Background: a gauging head and its air cylinder ride together on one rail carriage. This piece joins them. Distances run outward from the head's contact face.

- Head body, 5 to 49 mm, and cylinder barrel, 75 to 143 mm, rest on a plane 8 mm above the carriage's top.
- Head: M4 threads at 11 and 27, a 4 mm dowel at 19. Barrel: M4 threads at 95 and 117, dowels at 83 and 131. All lie on the centre line.
- Carriage: centre at 165, 34 mm wide, four M4 threads on 26 × 26 mm. It must sit square.
- A steel stop dog, 33.5 mm long across the slide, hangs below at 130 on two M4 screws 26 mm apart.
- A scale reader's holder goes on either long edge, 20 mm from the centre line, with M3 screws at 160 and 170.
- Load: 5 kg at the contact face, and 200 N along the slide.
- Eighty a year.

One flat plate, 180 × 40 × 8 mm, fills the gap between the seats and reaches over the whole carriage block. It is milled from aluminium bar, which keeps the moving mass down.

The weakest section is at the dog's counterbored holes, beside a dowel hole. There 49 N × 130 mm on about 235 mm³ gives about 27 MPa, far below the alloy's yield.

Two ribs, 1 mm high and 34.1 mm apart, run along the underside. They set the plate square on the 34 mm carriage, so its four screws needn't locate it. The 33.5 mm dog fits between them.

Screws for carriage and dog are sunk from above, those for head and barrel from below, so no head stands proud of a seat. Dowel holes are 3.97 mm, to grip the pins. Both long edges have the M3 threads, so one plate serves left-handed and right-handed slides.

The model, in build123d:

```python
"""Slide plate."""

from build123d import *

G18, G14 = 9.73, 13.16  # pipe threads G1/8 and G1/4, major diameter
CORE = {3: 2.5, 4: 3.3, 5: 4.2, 6: 5, 8: 6.8, 10: 8.5, 20: 17.5, G18: 8.8, G14: 11.8}
CLEAR = {3: 3.4, 4: 4.5, 5: 5.5, 6: 6.6, 8: 9}
COUNTERBORE = {4: (8, 4.5), 5: (10, 5.5)}  # across, deep
PRESS = 0.03
HEAD_SCREWS, HEAD_DOWELS = (6, 22), (14,)
SHOE_T = 5
M3_TAPPED = (7, 8.5)
PLATE_L, PLATE_W, PLATE_T = 180, 40, 8
PLATE_SEAT, PLATE_RIB = 34.1, 1  # two ribs set the plate square on its carriage
DOWEL = 4
BARREL_X = 75
BARREL_SCREWS = (20, 42)
BARREL_DOWELS = (8, 56)
CARRIAGE_X = 165
CARRIAGE_H = 28
CARRIAGE_HOLES = [(x, y) for x in (-13, 13) for y in (-13, 13)]
DOG_X = 130
DOG_HOLES = (-13, 13)
HOLDER_HOLES = [(x, CARRIAGE_H + PLATE_T / 2) for x in (-5, 5)]
UP = (0, 0, 1)
DOWN = (0, 0, -1)
HIGH = (Align.CENTER, Align.CENTER, Align.MAX)


def at(point, z=UP, x=None):
    """A place at the point, with its z (and x) pointing that way."""
    return Location(Plane(point, x_dir=x, z_dir=z))


def block(x, y, z, mode=Mode.ADD):
    """A box between two values on each axis."""
    with Locations((sum(x) / 2, sum(y) / 2, sum(z) / 2)):
        Box(abs(x[1] - x[0]), abs(y[1] - y[0]), abs(z[1] - z[0]), mode=mode)


def both(size):
    return -size / 2, size / 2


def bore(d, depth):
    Cylinder(d / 2, depth, align=HIGH, mode=Mode.SUBTRACT)


def tapped(d, thread, drilled):
    bore(d, thread)
    bore(CORE[d], drilled)


def counterbored(d, depth):
    bore(CLEAR[d], depth)
    bore(*COUNTERBORE[d])


PLATE_SCREWS = [SHOE_T + x for x in HEAD_SCREWS] + [BARREL_X + x for x in BARREL_SCREWS]
PLATE_DOWELS = [SHOE_T + x for x in HEAD_DOWELS] + [BARREL_X + x for x in BARREL_DOWELS]
PLATE_CARRIAGE_HOLES = [(CARRIAGE_X + x, y) for x, y in CARRIAGE_HOLES]
PLATE_DOG_HOLES = [(DOG_X, y) for y in DOG_HOLES]
PLATE_EDGE_HOLES = {s: [(CARRIAGE_X + x, s * PLATE_W / 2, -PLATE_T / 2) for x, _ in HOLDER_HOLES] for s in (-1, 1)}  # the reader goes on whichever edge is at the rear

with BuildPart() as part:
    block((SHOE_T, SHOE_T + PLATE_L), both(PLATE_W), (-PLATE_T - PLATE_RIB, 0))
    block((SHOE_T, SHOE_T + PLATE_L), both(PLATE_SEAT), (-PLATE_T - PLATE_RIB, -PLATE_T), Mode.SUBTRACT)
    with Locations(*PLATE_CARRIAGE_HOLES, *PLATE_DOG_HOLES):
        counterbored(4, PLATE_T)
    with Locations(*[at(place, (0, s, 0)) for s, places in PLATE_EDGE_HOLES.items() for place in places]):
        tapped(3, *M3_TAPPED)
    with Locations(*[at((x, 0, -PLATE_T), DOWN) for x in PLATE_SCREWS]):
        counterbored(4, PLATE_T)
    with Locations(*[(x, 0) for x in PLATE_DOWELS]):
        bore(DOWEL - PRESS, PLATE_T)

result = part.part
```
